In each arm of a drone a long circuit board reaches from the motor's seat into the arm's tube. Its outer end is screwed down; the tail hangs free and would shake at up to 55 Hz. Design what holds the tail.

x = 0 at the tube's outer end, negative into the tube; z and y count from its axis. The tube's bore is 38 mm. The motor seat fills it from x = -40 to 0 with a sleeve whose own bore is 35 mm. The board is 28 mm wide and 1.6 mm thick, its upper face at z = 2.5, and ends at x = -78. Touch it only within 1 mm of its long edges. Two supply wires of 3.4 mm leave its tail at y = ±9.5 and must be steadied below it, and a 3 mm lead runs out in the middle just under the board.

The board is in place before your piece is added from the inner end; then all of it slides into the tube. 300 a year.

The tail needs support along its edges and a bearing in the tube, yet everything must slide in together. Two rails joined by a ring at each end do that. PA12 powder printing makes the thin grooves and rings in one piece.

The outer ring, 34.8 mm across, is bonded 8 mm deep into the seat's bore. A 2 mm flange stops it at the sleeve's end. The rails run from x = -32 to -90. Their grooves are 2.1 mm high, overlap each edge of the board by 0.8 mm, and flare at the mouth so that the board finds its way in. They end 1 mm beyond the tail.

Grooves of 1.6 mm would leave the board no clearance, and it could jam: a 1.6 mm board may be 1.76 mm thick, and a printed groove may come out 0.3 mm too low. Together these ask for 2.06 mm, so the grooves have 0.25 mm of play each above and below the board. A small bead of soft silicone in the inner end of each groove, put in just before the piece slides onto the board, takes up the play and keeps the tail from rattling. It must be a neutral-curing one, as the acetic kind corrodes copper.

The inner ring is 37.6 mm across, so it bears in the tube with 0.2 mm all round; its leading edge is bevelled. A bar across it has two 3.8 mm holes at y = ±9.5, z = -10.5, which steady the supply wires. The space above the bar stays open for the middle lead.

CAD program (CadQuery, mm):

```python
"""Controller cradle. Two rails, bonded into the seat's spigot, hold the edges of the speed controller's tail; its end ring bears in the tube and steadies the supply wires."""

import cadquery as cq

GLUE = 0.1  # bond line
WALL = 1.6
TUBE_D, TUBE_BORE = 40, 38
SPIGOT_L = 40
DECK_UNDER = 3
SEAT_BORE = 35
ESC_X = -78
ESC_W = 28
BOARD_T = 1.6
PAD_T = 0.5
ESC_FEED = [(ESC_X + 5, -9.5), (ESC_X + 5, 9.5)]
CRADLE_X, CRADLE_END, CRADLE_WALL, CRADLE_GRIP = -90, -32, 1.1, 0.8
FEED_Z, FEED_HOLE = -10.5, 3.8  # where the supply wires pass the cradle's end
GROOVE_PLAY = 0.25  # above and below the board, for its tolerance and the print's; a bead of silicone takes it up
ESC_Z = DECK_UNDER - PAD_T


def block(x0, x1, y0, y1, z0, z1):
    return cq.Workplane("XY", origin=(x0, y0, z0)).box(x1 - x0, y1 - y0, z1 - z0, centered=False)


def turn_x(points):
    """Revolves a profile of (x, diameter) about X."""
    return cq.Workplane("XY").polyline([(x, d / 2) for x, d in points]).close().revolve(360, (0, 0, 0), (1, 0, 0))


spigot, outside, edge, under = SEAT_BORE - 2 * GLUE, TUBE_BORE - 0.4, ESC_W / 2, ESC_Z - BOARD_T

seat_ring = turn_x([(CRADLE_END, spigot - 2 * CRADLE_WALL), (CRADLE_END, spigot - 0.6), (CRADLE_END - 0.5, spigot), (-SPIGOT_L, spigot), (-SPIGOT_L, outside), (-SPIGOT_L - 2, outside), (-SPIGOT_L - 2, spigot - 2 * CRADLE_WALL)])
end_ring = turn_x([(CRADLE_X, spigot), (CRADLE_X, outside - 1), (CRADLE_X + 0.5, outside), (CRADLE_X + 3, outside), (CRADLE_X + 3, spigot)])

rails = block(CRADLE_X, CRADLE_X + 3, -TUBE_D, TUBE_D, FEED_Z - 3.2, FEED_Z + 3.2)
for side in (-1, 1):
    rails = rails.union(block(CRADLE_X, CRADLE_END, *sorted((side * (edge - CRADLE_GRIP), side * (edge + 2.5))), under - WALL, ESC_Z + WALL))
    rails = rails.union(block(CRADLE_X, -SPIGOT_L, *sorted((side * edge, side * TUBE_D)), under, ESC_Z))
rails = rails.intersect(
    cq.Workplane("YZ", origin=(CRADLE_X, 0, 0)).circle((outside - 1) / 2).extrude(CRADLE_END - CRADLE_X)
)

bottom, top = under - GROOVE_PLAY, ESC_Z + GROOVE_PLAY
groove = [(ESC_X - 1, bottom), (CRADLE_END - 2, bottom), (CRADLE_END, under - 0.6), (CRADLE_END, ESC_Z + 0.6), (CRADLE_END - 2, top), (ESC_X - 1, top)]
board = cq.Workplane("XZ").polyline(groove).close().extrude(edge + 0.2, both=True)

feeds = (
    cq.Workplane("YZ", origin=(CRADLE_X, 0, FEED_Z))
    .pushPoints([(y, 0) for _, y in ESC_FEED])
    .circle(FEED_HOLE / 2)
    .extrude(3)
)

result = seat_ring.union(end_ring).union(rails).cut(board).cut(feeds)
```
